- Makes the middle joint of a robot's little finger bend along with the knuckle.
- Datum: knuckle axis, finger straight; y to the back, z to the tip.
- It turns on a fixed 2.01 mm pin at (3.8, 4.5) and on a 2.01 mm pin in the next segment, which stands at (−5.8, 43.9).
- It runs in a 3.2 mm slot at the knuckle and a 1.8 mm slot at the far end.
- A crank hub 7 mm in diameter turns on the knuckle axis in the same plane. In a full fist its centre comes to 4.6 mm along and 3.7 mm beside the line from the fixed pin to the far pin.
- Pull: about 600 N in a fist. Greased, indoors.
- 200 a year.

A flat link is enough, laser-cut from 1.5 mm sheet to suit the 1.8 mm slot. The pins are √(9.6² + 39.4²) = 40.55 mm apart. The holes are reamed to 2.04 mm for 0.03 mm of play, in eyes of 1.9 mm radius.

A straight bar would run into the hub in a fist. So the edge facing the hub is hollowed to a 3.8 mm radius, which leaves about 0.4 mm, and the link bows out round it. The pull then acts 1.85 mm off the middle of the section and bends it.

I make the link 3.3 mm deep there: 600 × 1.85 / 2.72 + 600 / 4.95 = 530 MPa, and more at the inner edge because of the curve. That calls for hard 301 spring steel. Past the bend, the edges run in large radii into a waist of 2.2 mm, where 600 N makes only about 180 MPa.

CAD program (build123d, mm):

```python
"""Little first link. The origin is the fixed pin, not the knuckle axis; x runs to the far pin, and the crank's hub lies towards +y."""

import math
from build123d import *

LENGTHS = {"finger": (46.5, 25, 25), "little": (41.5, 21.5, 22), "thumb": (36, 0, 27.5)}  # joint to joint to tip
PIN_D = 2
PIN_RUN = 0.04
ANCHOR, THUMB_ANCHOR = (3.8, 4.5), (5, 6.2)  # fixed pins of the first link, y and z from the knuckle
MIDDLE_EYE = (-5.8, 2.4)
TIP_EYE = (-4.8, 1.4)
LINK_T, LINK_EYE, LINK_WAIST = 1.5, 1.9, 1.1
KNUCKLE_HOLLOW, KNUCKLE_BELLY = (4.6, 3.6, -3.8), (5, 1.5, 5)  # x, y, radius: the first link curves round the crank's hub in a fist, and is deepest there
BLEND_R, HOLLOW_END, BELLY_END, EYE_NECK, EYE_NECK_R = 10, 12, 14, 2.1, 1  # where its edges run into the waist, and the waist into the far eye
THUMB_JOINT_Y = 4


def turned(point, degrees):
    c, s = math.cos(math.radians(degrees)), math.sin(math.radians(degrees))
    return point[0] * c - point[1] * s, point[0] * s + point[1] * c


def plus(a, b):
    return a[0] + b[0], a[1] + b[1]


def heading(a, b):
    return math.degrees(math.atan2(b[1] - a[1], b[0] - a[0]))


def chained(corners):
    """A face from corners (start, middle, end), joined by straight lines; a sharp corner has no middle."""
    edges = []
    for (start, middle, end), following in zip(corners, corners[1:] + corners[:1]):
        if middle:
            edges.append(Edge.make_three_point_arc(start, middle, end))
        if math.dist(end, following[0]) > 1e-6:
            edges.append(Edge.make_line(end, following[0]))
    face = Face(Wire(edges))
    return face if face.normal_at().Z > 0 else -face


def around(*circles):
    """The outline that runs anticlockwise round circles (u, v, radius); a negative radius is a hollow, 0 a corner."""
    normals = [heading(a, b) - math.degrees(math.acos((a[2] - b[2]) / math.dist(a[:2], b[:2]))) for a, b in zip(circles, circles[1:] + circles[:1])]
    corners = []
    for (u, v, radius), come, go in zip(circles, normals[-1:] + normals[:-1], normals):
        sweep = (go - come) % 360 - (360 if radius < 0 else 0)
        spots = [plus((u, v), turned((radius, 0), come + sweep * k / 2)) for k in range(3)]
        corners.append((spots[0], spots[1] if radius else None, spots[2]))
    return chained(corners)


def curved_link(length, outer, inner):
    """A flat link from the origin along x, whose edge runs out round the outer circles and back round the inner ones."""
    with BuildPart() as part:
        with BuildSketch():
            add(around((0, 0, LINK_EYE), *outer, (length, 0, LINK_EYE), *inner))
            with Locations((0, 0), (length, 0)):
                Circle((PIN_D + PIN_RUN) / 2, mode=Mode.SUBTRACT)
        extrude(amount=LINK_T / 2, both=True)
    return part.part


def first_span(kind):
    if kind == "thumb":
        return math.dist(THUMB_ANCHOR, plus((THUMB_JOINT_Y, LENGTHS[kind][0]), TIP_EYE))
    return math.dist(ANCHOR, plus((0, LENGTHS[kind][0]), MIDDLE_EYE))


kind = "little"

length = first_span(kind)
outer_neck, inner_neck = ((length - EYE_NECK, side * (LINK_WAIST + EYE_NECK_R), -EYE_NECK_R) for side in (-1, 1))

result = curved_link(length, (KNUCKLE_BELLY, (BELLY_END, -LINK_WAIST - BLEND_R, -BLEND_R), outer_neck),
                   (inner_neck, (HOLLOW_END, LINK_WAIST - BLEND_R, BLEND_R), KNUCKLE_HOLLOW))
```
